A knife travels down a meat cone, and a small feeler must touch the uncut surface just below the edge to tell how deep the blade stands. Design the piece that touches the meat. Measure from the centre of its 10 mm axle.

The blade's edge is 16 mm toward the meat and 19 mm above. At rest the feeler's tip should be level with the edge or just ahead of it, about 6 mm lower. It swings back by 32°. The yoke's cheeks leave 106 mm between them.

A coil spring of 7.5 mm diameter lies horizontally, 11 mm above the axle and 44 mm left of the middle. It pushes toward the meat with 12 to 16 N and needs a square seat at rest. Ledges in the meat must not catch on the down stroke. It is taken out and washed daily; 120 a year.

To ride over ledges, the feeler must trail its axle on the way down. So it is a paddle that rises from the axle toward the blade. It lies against the axle's side and reaches 20 mm past its centre. Leaning 34° at rest, its tip comes 16.6 mm forward and 13 mm up, just ahead of the edge.

It is 98 mm wide, leaving 4 mm to each cheek. At the left end a tab of 10 × 15 mm is bent back by the same 34°, so it stands square to the spring. A 1.5 mm gap separates it from the paddle.

Stainless 304 of 1.5 mm is laser-cut and bent once. The tab sees 16 N at 11 mm: about 47 MPa. The piece is tumbled, then welded to the axle and polished for washing.

The part in CadQuery (millimetres):

```python
"""Follower. The paddle, drawn upright; the origin is the middle of the axle, and y points at the meat.
At rest it leans 34 degrees toward the meat, and the tab at its left end then stands square to the spring."""

from math import cos, radians, sin, tan
import cadquery as cq

SHELL_T = 1.5
FOLLOWER_SET = 34
FOLLOWER_HALF = 49
FOLLOWER_L = 20
AXLE_D = 10
PADDLE_FACE = AXLE_D / 2 + SHELL_T
TAB_W = 10
TAB_ROOT = 6


def flange(plane, width, length, t, angle):
    """A flange bent from the plane's x toward its y, with its outside corner at the origin and an inside radius of t."""
    c, s = cos(radians(angle)), sin(radians(angle))
    setback = 2 * t * tan(radians(angle / 2))
    return (
        cq.Workplane(plane)
        .moveTo(-setback - 1, 0)
        .lineTo(-setback, 0)
        .tangentArcPoint((setback * c, setback * s), relative=False)
        .lineTo(length * c, length * s)
        .lineTo(length * c - t * s, length * s + t * c)
        .lineTo(setback * c - t * s, setback * s + t * c)
        .tangentArcPoint((-setback, t), relative=False)
        .lineTo(-setback - 1, t)
        .close()
        .extrude(width)
    )


def block(x0, x1, y0, y1, z0, z1):
    return cq.Workplane(origin=(x0, y0, z0)).box(x1 - x0, y1 - y0, z1 - z0, centered=False)


t, half, y = SHELL_T, FOLLOWER_HALF, PADDLE_FACE
paddle = block(TAB_W + t - half, half, y - t, y, -3, FOLLOWER_L).edges("|Y").fillet(2)
foot = block(-half, 0, y - t, y, -3, TAB_ROOT - t - 0.4)
tab_plane = cq.Plane(origin=(-half, y, TAB_ROOT), xDir=(0, 0, 1), normal=(1, 0, 0))
tab = flange(tab_plane, TAB_W, 15, t, FOLLOWER_SET)

result = paddle.union(foot).union(tab)
```
